A ring-shaped nitrogen vessel stands in a vacuum housing on three supports, 120° apart. Design the support; one shape must serve all three places, 180 pieces a year.

Datum: the underside of the vessel's lip, z = 0. The vessel wall is 574 across, the lip 586. The wall runs straight down to z = -43; below that the vessel's floor turns inward and falls at 30°. The housing floor is a 30° cone rising outward, through radius 287 at z = -147, straight up to radius 301. Both are steel; hand tools reach only the top 20 mm of the vessel end.

The vessel is fixed by its fill tube, above the first support. Cooling to -196 °C draws the other two places 1.3 mm toward it, about 30° off their inward radius. The first place then lifts slightly.

Full, the vessel puts 60 N on each support, and air adds 80 N at the first. In transport 320 N acts sideways, shared by the two far supports and the fill tube. Little heat may leak in.

The support must be stiff downward, soft in one direction and a poor conductor. A flat blade does all three, laser-cut from 1.5 mm 304L.

It stands 60° off the radius, so its thin way faces the fill tube. Bending 1.3 over 120 free length gives 3 × 195,000 × 1.5 × 1.3 / 120² = 79 MPa for an even width, and about a third more at the narrow neck under the head. Heat leak is 33 mm² × 12.5 W/m·K × 216 K / 120 mm = 0.7 W.

The foot is 30 wide and cut to the cone; its toe ends at radius 301, where the cone does. The head has a 4 mm seat under the lip, a cut corner that clears the lip's bend, and a 16 mm edge against the wall for the weld. Below that the edge steps back 6, so the blade touches the vessel nowhere else.

The first blade is left unwelded at the head, since the vessel lifts there. The sideways load still has to be tested.

The part in build123d (millimetres):

```python
"""Strut. The cold vessel shrinks toward its fill tube: the two far blades lean with it, and it lifts off the near one."""

from math import cos, hypot, radians, sin, tan
from build123d import *

FLANGE_R = 255
BOLTS = 8
BOLT_ANGLE = -12
WALL = 3
CONE = 30
FOOT_Z = 35
SLOPE, SECANT = tan(radians(CONE)), 1 / cos(radians(CONE))
FILL_ANGLE = BOLT_ANGLE + 180 / BOLTS
VESSEL_R = 287
VESSEL_Z = 205
VESSEL_T = 1
STRUT_T, STRUT_SPREAD, STRUT_HEEL, STRUT_TOE = 1.5, 120, -6, 24
STRUT_HEAD, STRUT_SEAT, STRUT_RELIEF = 20, 4, 6
STRUT_Z = VESSEL_Z - VESSEL_T
STRUT_TURN = STRUT_SPREAD / 2  # off the radius, so that the two far blades face the fill port
STRUT_R = VESSEL_R + STRUT_T / 2 * sin(radians(STRUT_TURN))
STRUT_PLACES = [Rot(0, 0, FILL_ANGLE + angle) * Pos(STRUT_R, 0, STRUT_Z) * Rot(0, 0, turn) * Rot(90, 0, 0)
                for angle, turn in ((0, STRUT_TURN), (STRUT_SPREAD, -STRUT_TURN), (-STRUT_SPREAD, STRUT_TURN))]


def strut_outline():
    """Anticlockwise. The vessel's wall lies against x = 0 and its lip on y = 0; the foot is cut to the lower cone."""
    corners = [(x, (STRUT_PLACES[0] * Pos(x, 0, STRUT_T / 2)).position) for x in (STRUT_HEEL, STRUT_TOE)]
    foot = [(x, FOOT_Z + WALL * SECANT + (hypot(p.X, p.Y) - FLANGE_R) * SLOPE - STRUT_Z) for x, p in corners]
    return foot + [(STRUT_HEAD, -STRUT_HEAD), (2 * STRUT_SEAT, 0), (STRUT_SEAT, 0), (0, -STRUT_SEAT),
                   (0, -STRUT_HEAD), (STRUT_RELIEF, -STRUT_HEAD - STRUT_RELIEF)]


corners = strut_outline()
thickness = STRUT_T

with BuildPart() as piece:
    with BuildSketch():
        Polygon(*corners, align=None)
    extrude(amount=thickness / 2, both=True)

result = piece.part
```
